- Joins one landing leg to the underside of a drone's body.
- Datum: where the leg's axis meets the body plate's lower face.
- Body plate: level, 2 mm thick, with four M4 screws from above on a 22 mm square round datum. They reach 8 mm below the plate.
- Leg: tube of 20 mm outside and 1.5 mm wall, leaning outward 22° from upright.
- A plastic shell lies 12 mm below the plate. Its opening is 52 mm wide, centred 6 mm outward of datum.
- Load: about 120 N along the leg, either way. The foot, 499 mm down the leg, also gets knocked sideways.
- Wet with pesticide, rinsed daily.
- Number needed: 1,000 a year.

The lean is the whole difficulty. I turn the socket about the leg's axis, where nearly everything is round, and then face its top at 22° on an angle plate. That is simpler than milling a leaning bore into a block.

The head is 44 mm across, enough for the four screws, and passes the shell's opening. Below it the part narrows to a 27 mm neck, which leaves 3.4 mm round the bore.

The bore is 20.2 mm, so that the leg can be bonded in, and grips 36 mm of it against sideways knocks. A 4.5 mm cross hole takes an M4 bolt, so the joint doesn't rely on glue alone. The bore stops 19 mm from the top, which leaves solid metal for M4 threads 10 mm deep. The material is 6061-T6, anodised against the spray.

CAD program (OpenSCAD, mm):

```openscad
// Leg socket. The origin is the datum, but z points up the leg's axis and y outward, so the face for the level plate is tilted by 22 degrees.

$fn = 96;
eps = 0.01;

CLEAR = 4.5;  // clearance hole, M4
PITCH = 0.7;  // M4
LEAD_IN = 0.5;
GLUE_GAP = 0.2;
LEG_LEAN = 22;
LEG_D = 20;
SOCKET_D = 44;
SOCKET_H = 26;
SOCKET_NECK_D = 27;
SOCKET_L = 55;
SOCKET_FLOOR = 19;
SOCKET_BOLT = 43;
SOCKET_THREAD = 10;
SOCKET_HOLES = [for (x = [-11, 11], y = [-11, 11]) [x, y]];

SOCKET_CROWN = SOCKET_D / 2 * tan(LEG_LEAN) + 0.5;
SOCKET_BORE_R = (LEG_D + GLUE_GAP) / 2;
LEG_SOCKET = [
    [0, SOCKET_CROWN],
    [0, -SOCKET_FLOOR],
    [SOCKET_BORE_R, -SOCKET_FLOOR],
    [SOCKET_BORE_R, LEAD_IN - SOCKET_L],
    [SOCKET_BORE_R + LEAD_IN, -SOCKET_L],
    [SOCKET_NECK_D / 2 - LEAD_IN, -SOCKET_L],
    [SOCKET_NECK_D / 2, LEAD_IN - SOCKET_L],
    [SOCKET_NECK_D / 2, -SOCKET_H - 5],
    [SOCKET_D / 2, -SOCKET_H + 2],
    [SOCKET_D / 2, SOCKET_CROWN]
];

// A round hole down from z = 0.
module bore(diameter, depth) {
    translate([0, 0, -depth])
        cylinder(d = diameter, h = depth + eps);
}

// A tapped hole, with the run-out of its core hole behind it.
module blind_thread(size, depth) {
    bore(size, depth);
    bore(size - PITCH, depth + 2.6 * PITCH);
}

difference() {
    rotate_extrude()
        polygon(LEG_SOCKET);

    // the face for the level plate, and its threads
    rotate([-LEG_LEAN, 0, 0]) {
        translate([-SOCKET_D, -SOCKET_D, 0])
            cube([2 * SOCKET_D, 2 * SOCKET_D, SOCKET_D]);
        for (p = SOCKET_HOLES)
            translate(p)
                blind_thread(4, SOCKET_THREAD);
    }

    // the bolt through the leg
    translate([0, 0, -SOCKET_BOLT])
        rotate([0, 90, 0])
            cylinder(d = CLEAR, h = 2 * SOCKET_D, center = true);
}
```
